We need the stationary core for the motor of an immersion coolant pump. It carries the field that turns the rotor with 1.2 Nm at about 3,450 rpm.

The winding is two-pole, three-phase, in delta on 230 V, 60 Hz, with 400 turns a phase. Each slot holds one coil side of 100 enamelled wires, 0.5 mm thick. They are drawn in through the slot's mouth, over a liner of 0.25 mm film, and a film wedge shuts the mouth from inside.

The rotor is 57.4 mm in diameter and 60 mm long. Outside is an aluminium housing with a 106 mm bore and a 1 mm high shoulder, level with the rotor core's front end. The core must sit tight there when cold and when warm, and pass its heat into the housing. The motor runs two shifts without a break. Plan on 20,000 a year.

Three phases of 400 turns make 2,400 wires. At 100 to a slot that is 24 slots.

I stamp the core from 0.5 mm M400-50A sheet, to hold down eddy currents, and stack it 60 mm long to match the rotor. The 58 mm bore leaves a 0.3 mm air gap, which keeps the magnetising current low.

With two poles, half the flux passes through the ring behind the slots, so that ring is 11.35 mm deep. With a winding factor of 0.96 for four slots per pole and phase, the flux is 230 / (4.44 × 60 × 400 × 0.96) = 2.25 mWb. About 96% of the stack's length is steel, so half of that flux over 11.35 × 60 × 0.96 mm² gives about 1.7 T, which is near the top of what this sheet carries well. The teeth are parallel, 3.65 mm wide, so no part of them chokes the flux.  The mouth is 2 mm wide, and tips about 1 mm thick hold the wedge.

The outside is 106.1 mm, for a shrink fit. Aluminium outgrows steel by 106 × 11e-6 × 50 = 0.06 mm over 50 K, so the fit stays tight.

The part in build123d (millimetres):

```python
"""Stator core."""

import math
from build123d import *

STATOR_D = 106
CORE_L = 60
STATOR_BORE = 58
SLOTS = 24
SLOT_IN, SLOT_OUT, SLOT_R, SLOT_MOUTH = 30, 38.5, 3.2, 2
SHRINK_FIT = 0.1
SUB = Mode.SUBTRACT


def tan(degrees):
    return math.tan(math.radians(degrees))


def polar(radius, degrees):
    return radius * math.cos(math.radians(degrees)), radius * math.sin(math.radians(degrees))


def slot_wall(inset):
    """From the slot's mouth round its root and back; the teeth are parallel."""
    side, r = 180 / SLOTS, SLOT_R - inset
    x, y, _ = Vector(SLOT_OUT, 0) + Vector(polar(r, 90 + side))
    near = y - (x - SLOT_IN) * tan(side)
    with BuildLine() as wall:
        Line((SLOT_IN, -near), (x, -y))
        ThreePointArc((x, -y), (SLOT_OUT + r, 0), (x, y))
        Line((x, y), (SLOT_IN, near))
    return wall.wire()


def slot_section(inset):
    with BuildSketch() as slot:
        with BuildLine():
            add(wall := slot_wall(inset))
            Line(wall @ 1, wall @ 0)
        make_face()
    return slot.sketch


with BuildPart() as core:
    with BuildSketch():
        Circle((STATOR_D + SHRINK_FIT) / 2)
        Circle(STATOR_BORE / 2, mode=SUB)
        with PolarLocations(0, SLOTS):
            add(slot_section(0), mode=SUB)
        with PolarLocations(SLOT_IN, SLOTS):
            Rectangle(3, SLOT_MOUTH, mode=SUB)
    extrude(amount=CORE_L)

result = core.part
```
